- Closes the tail of a 40 mm pneumatic cylinder, 6 bar at most, and takes both air connections.
- Datum: the cylinder's end face and axis; y across its 54 mm width, z across its 48 mm thickness.
- The bore opens to 41.2 mm at its mouth. Four M5 screws run through at y = ±21, z = ±17.5.
- A 3 mm passage at y = -23.4, z = 11.2 leads air to the rod side.
- The piston must stop 1 mm inside the cylinder. Its 14 mm hub stands 5 mm further out and must be cushioned over the last 3.5 mm by a bought seal, 20 mm outside and 3 mm high.
- G1/8 fittings of any shape must be free to turn; the opening side also wants a spare port on a broad face.
- A 5 mm key must reach the piston's centre from outside.
- Room: 60 x 60 mm across, 20 mm long.
- 1,500 a year.

Nearly all of this part is air ways, so I mill it from 6061 flat bar, drill it from its faces and anodise it. It is 13.5 mm thick, which leaves 1.9 mm beside a G1/8 thread, and 0.7 mm where the thread passes the O-ring's groove.

A 1 mm spigot of 41.1 mm centres the cap in the bore and forms the piston's stop. The closing port sits alone on the front face, and a 3 mm hole takes its air behind the cushion seal. Once the hub is in the seal, the air round it can leave only through a 0.5 mm hole. That hole starts in a 2 mm pilot, so the fine drill has less to cut.

The opening port is on the rear face. A 4 mm cross hole at z = 9.8 passes the centre hole with 2.9 mm of metal between, and the hub's recess with 1.0 mm, and meets the cylinder's passage. The spare port joins the same hole. The centre hole is threaded G1/8, so the key's way in closes with the same plug as the spare port.

The part in CadQuery (millimetres):

```python
"""End cap. x runs outward along the cylinder's axis, with the cylinder's end face at x = 177.5; the front face is the one at -y."""

from math import radians, tan
import cadquery as cq

LEAD_IN = 0.3
CAP_X, END_X = 177.5, 191
CORNER = 2
BODY_T = 48
TIE_PLACES = [(y, z) for y in (-21, 21) for z in (-17.5, 17.5)]
M5_CLEAR, M5_COUNTERBORE = 5.5, 9
PASSAGE, PASSAGE_D = (-23.4, 11.2), 3                               # air to the rod side
SPIGOT_H = 1
RING_GLAND = 1.15
MOUTH_D = 41.2
CAP_W, CAP_STEP_X, CAP_STEP = 56, 186, 0.3
TIE_SEAT_X = END_X - 5.4
CAP_SPIGOT_D = MOUTH_D - 0.1
CAP_GROOVE_D = 44.8
PORT_X = (CAP_X + END_X) / 2
OPENING_PORT_Z = 7.5                                                # on the rear face; the closing port is in the middle of the front face
PORT_FACE_D, PORT_FACE_DEPTH = 15, 0.4                              # a flat seat for each port's seal, below the step
G18_D, G18_CORE, G18_DEPTH, G18_DRILLED = 9.73, 8.8, 7.5, 9         # G1/8 to ISO 228
CROSS_Z, CROSS_D, CROSS_DEPTH = 9.8, 4, 52
INLET_X, INLET_D, INLET_DEPTH = 182.3, 3, 22                        # from the closing port to the floor of the hub's recess
STOP_FACE_X, STOP_FACE_ID, DISH_DEPTH = CAP_X - SPIGOT_H, 32, 0.3   # the piston's open stop
HUB_RECESS_D, CUSHION_MOUTH_D = 15, 17
CUSHION_X = 179.8
CUSHION_OD = 20
CUSHION_GROOVE_W = 2
BLEED, BLEED_D, BLEED_PILOT_D, BLEED_PILOT = (-12.5, 0), 0.5, 2, 2.7  # the cushion's throttle
PLUG_HEAD = 3
PLUG_SEAT_D = 14


def barrel(x, length, inset=0):
    """A length of the cap's chamfered block, from x outward."""
    return (
        cq.Workplane("YZ", origin=(x, 0, 0))
        .rect(CAP_W - 2 * inset, BODY_T - 2 * inset)
        .extrude(length)
        .edges("|X")
        .chamfer(CORNER)
    )


def bore(body, plane, mouth, d, depth):
    """Cuts a flat-bottomed hole from its mouth, against the normal of the plane."""
    return body.copyWorkplane(cq.Workplane(plane, origin=mouth)).hole(d, depth)


def drill(mouth, way, d, depth):
    """The tool for a hole from its mouth along way, with a 118 degree drill point."""
    mouth, way = cq.Vector(*mouth), cq.Vector(*way)
    shank = cq.Solid.makeCylinder(d / 2, depth, mouth, way)
    point = cq.Solid.makeCone(d / 2, 0, d / 2 / tan(radians(59)), mouth + way * depth, way)
    return cq.Workplane(obj=shank).union(cq.Workplane(obj=point))


front, rear, spare = (PORT_X, -CAP_W / 2, 0), (PORT_X, CAP_W / 2, OPENING_PORT_Z), (PORT_X, 0, BODY_T / 2)

cap = barrel(CAP_X, CAP_STEP_X - CAP_X).union(barrel(CAP_STEP_X, END_X - CAP_STEP_X, CAP_STEP))

# O-ring groove, and the spigot that centres the cap and stops the piston
cap = (
    cap.copyWorkplane(cq.Workplane("YZ", origin=(CAP_X, 0, 0)))
    .circle(CAP_GROOVE_D / 2)
    .circle(CAP_SPIGOT_D / 2)
    .cutBlind(RING_GLAND)
)
spigot = cq.Workplane("YZ", origin=(CAP_X, 0, 0)).circle(CAP_SPIGOT_D / 2).extrude(-SPIGOT_H)
cap = cap.union(spigot).faces("<X").edges().chamfer(LEAD_IN)
cap = (
    cap.copyWorkplane(cq.Workplane("YZ", origin=(END_X, 0, 0)))
    .pushPoints(TIE_PLACES)
    .cboreHole(M5_CLEAR, M5_COUNTERBORE, END_X - TIE_SEAT_X)
)

# Air cushion: the piston's hub enters the seal, and the air round it can leave only by the bleed hole
for d, floor in ((STOP_FACE_ID, STOP_FACE_X + DISH_DEPTH), (CUSHION_MOUTH_D, CUSHION_X), (HUB_RECESS_D, INLET_X)):
    cap = bore(cap, "ZY", (STOP_FACE_X, 0, 0), d, floor - STOP_FACE_X)
cap = bore(cap, "YZ", (CUSHION_X, 0, 0), CUSHION_OD, CUSHION_GROOVE_W)
cap = cap.cut(drill((STOP_FACE_X, *BLEED), (1, 0, 0), BLEED_PILOT_D, BLEED_PILOT))
cap = bore(cap, "ZY", (STOP_FACE_X, *BLEED), BLEED_D, INLET_X - STOP_FACE_X)

# Ports, each alone on its face
for port, plane in ((front, "XZ"), (rear, "ZX"), (spare, "XY")):
    cap = bore(cap, plane, port, PORT_FACE_D, PORT_FACE_DEPTH)
    cap = bore(cap, plane, port, G18_CORE, G18_DRILLED)
    cap = bore(cap, plane, port, G18_D, G18_DEPTH)

# Closing air: from the front port to behind the cushion seal
cap = bore(cap, "XZ", (INLET_X, -CAP_W / 2, 0), INLET_D, INLET_DEPTH)

# Opening air: from the rear port or the spare one, across the cap to the cylinder's passage
cap = cap.cut(drill((PORT_X, CAP_W / 2, CROSS_Z), (0, -1, 0), CROSS_D, CROSS_DEPTH))
cap = bore(cap, "XY", spare, PASSAGE_D, BODY_T / 2 - CROSS_Z)
cap = cap.cut(drill((CAP_X, *PASSAGE), (1, 0, 0), PASSAGE_D, PORT_X - CAP_X + 1))

# Way in for the key that sets the opening
cap = bore(cap, "YZ", (END_X, 0, 0), G18_D, END_X - CAP_X)
cap = bore(cap, "YZ", (END_X, 0, 0), PLUG_SEAT_D, PLUG_HEAD)

result = cap
```
